The tube joins the two metal ends of a 36 kV drop-out fuse holder and insulates them from each other. Inside it is an arc-quenching liner, 17 mm outside and 13 inside, which runs its full length.

Both ends fit into ferrules with 26 mm bores. Heights are from the lower ferrule's upper rim:
- Lower ferrule: bore 46 mm long and open below. A 3 mm cross pin passes 13 mm from the tube's axis, at -22.
- Upper ferrule: rim at +401, bore 32.1 mm deep. A 3 mm cross rivet passes 13 mm from the axis, at +425.

The ferrules must be turned into line with each other before they are pinned. When the fuse blows, the holder falls and is stopped at its foot, which bends the tube at the lower rim by about 145 N m. Hot gas leaves at the bottom. The outside sees sun and rain. Plan for 20,000 a year.

The tube must insulate over 401 mm and take a hard bending blow at its lower end. Glass cloth and epoxy, wound wet on the liner, do both and need no separate fit inside.

The tube is 30 mm thick between the ferrules. Its ends are turned down to 25.9 mm, which leaves 0.1 mm in the bores for epoxy and gives each ferrule a shoulder to seat on. Where the lower end enters its ferrule, tube and liner differ in strength, so I count only the glass: 145,000 / 1,390 = 104 MPa. The fall still has to be tested.

The upper end is 32 mm long. The lower one is 52, so it stands 6 mm out of its ferrule.

Each pin lies half in the ferrule and half in a groove about 1.5 mm deep. The grooves run all the way round, so the ferrules can be lined up at any angle. Lead-ins of 0.8 mm help assembly, and paint protects the middle from sun and rain.

The part in build123d (millimetres):

```python
"""Fuse tube, upright. z = 0 lies 244 mm above the lower ferrule's upper rim."""

from math import hypot
from build123d import *

TUBE_D = 30
SPIGOT_D = 26
TUBE_BOTTOM = -296
TUBE_TOP = 189
TUBE_BORE = 17
BOND = 0.1
LEAD_IN = 0.8
UPPER_MOUTH = 157
LOWER_MOUTH = -244
PIN_D = 3
PIN_OFFSET = 13
UPPER_PIN_Z = 181
JOURNAL_Z = -303
TOGGLE = (15, 37)


def outline(*corners):
    """A face through corners (x, y), or (x, y, radius) where they are rounded."""
    if sum(a[0] * b[1] - a[1] * b[0] for a, b in zip(corners, corners[1:] + corners[:1])) < 0:
        corners = corners[::-1]
    with BuildSketch() as shape:
        Polygon(*[c[:2] for c in corners], align=None)
        for radius in sorted({c[2] for c in corners if len(c) == 3}):
            points = shape.vertices()
            fillet([min(points, key=lambda v: hypot(v.X - c[0], v.Y - c[1])) for c in corners if c[2:] == (radius,)], radius)
    return shape.sketch


LOWER_PIN_Z = JOURNAL_Z + TOGGLE[1]

spigot = (SPIGOT_D - BOND) / 2
with BuildPart() as tube:
    with BuildSketch(Plane.XZ):
        add(outline((TUBE_BORE / 2, TUBE_BOTTOM), (spigot - LEAD_IN, TUBE_BOTTOM), (spigot, TUBE_BOTTOM + LEAD_IN), (spigot, LOWER_MOUTH),
                    (TUBE_D / 2, LOWER_MOUTH), (TUBE_D / 2, UPPER_MOUTH), (spigot, UPPER_MOUTH), (spigot, TUBE_TOP - LEAD_IN),
                    (spigot - LEAD_IN, TUBE_TOP), (TUBE_BORE / 2, TUBE_TOP)))
        with Locations((PIN_OFFSET, UPPER_PIN_Z), (PIN_OFFSET, LOWER_PIN_Z)):  # round grooves for the ferrules' pins and the epoxy
            Circle(PIN_D / 2, mode=Mode.SUBTRACT)
    revolve(axis=Axis.Z)

result = tube.part
```
